- Shelf for the upper of two electronics racks in a machine's steel cabinet.
- Datum: the cabinet's middle; x to the front, y to the right.
- It lies on two level cross rails, at x = -350 to -290 and 290 to 350. Over the same lengths, corner posts stand at each side, 632 mm apart.
- Two runner bars, 20 wide, 3 thick and 680 long, lie on it along x, centred at y = -287 and 304.
- The rack weighs about 28 kg, up to 60% of it on one runner. It slides in from the rear along the runners and then stands from x = -250 to 370.
- Cables and hoses rise through x = -210 to -18, y = -240 to -93. Air must pass between the racks too.
- Indoors, dry. 400 a year.

The rack touches only the two runners, so the shelf can be a frame round one large opening. I laser-cut it from 3 mm S235, which welds to the rails and is painted with the cabinet.

- **Outline:** 700 x 630 mm, which leaves 1 mm to the posts on each side.
- **Opening:** 535 x 571 mm with 20 mm corners. Its side edges, the 535 mm ones, follow the runners' inner edges. It passes air, cables and hoses, and saves 0.535 x 0.571 x 0.003 x 7,850 = 7.2 kg.
- **Side strips:** 38 mm wide on the left and 21 mm on the right, so each runner is backed over its full width. The worst moment is sliding in, with 30% of the weight, 82 N, at the middle of the 580 mm span. Even if strip and runner bend separately, that gives 82 x 580 / 4 / (2 x 20 x 3² / 6) = 198 MPa, against a yield of 235.
- **Rear band:** 120 mm deep, so it also lies under the rack's rear edge.

The part in build123d (millimetres):

```python
"""Shelf."""

from build123d import *

CAB_X = 350
CAB_Y = 356
UP = (0, 0, 1)
FRONT = (1, 0, 0)
RIGHT = (0, 1, 0)
CUT = Mode.SUBTRACT


def both(half, middle=0):
    return (middle - half, middle + half)


def block(x, y, z, mode=Mode.ADD):
    with Locations((sum(x) / 2, sum(y) / 2, sum(z) / 2)):
        Box(abs(x[1] - x[0]), abs(y[1] - y[0]), abs(z[1] - z[0]), mode=mode)


def stretch(sketch, axis, span, mode=Mode.ADD):
    """Extrudes a sketch over a span of the axis. Its coordinates are (y, z) along x, (x, z) along y, (x, y) along z."""
    low, high = sorted(span)
    plane, way = {"x": (Plane.YZ.offset(low), FRONT), "y": (Plane.XZ.offset(-low), RIGHT), "z": (Plane.XY.offset(low), UP)}[axis]
    extrude(plane * sketch, amount=high - low, dir=way, mode=mode)


def slab(axis, span, u, v, radius, mode=Mode.ADD):
    """A rectangle with round corners, or with round ends where the radius is half its width."""
    long, wide = abs(u[1] - u[0]), abs(v[1] - v[0])
    with BuildSketch() as s:
        with Locations((sum(u) / 2, sum(v) / 2)):
            if 2 * radius < min(long, wide):
                RectangleRounded(long, wide, radius)
            else:
                SlotOverall(max(long, wide), min(long, wide), rotation=0 if long > wide else 90)
    stretch(s.sketch, axis, span, mode)


POST_Y = 40
SHELF_T = 3
BAY_Y = CAB_Y - POST_Y
RUNNER_W = 20
RUNNER_Y = (-287, 304)


def shelf():
    block(both(CAB_X), both(BAY_Y - 1), (0, SHELF_T))
    slab("z", (0, SHELF_T), (-230, 305), (RUNNER_Y[0] + RUNNER_W / 2, RUNNER_Y[1] - RUNNER_W / 2), 20, CUT)  # for air and cables


with BuildPart() as p:
    shelf()

result = p.part
```
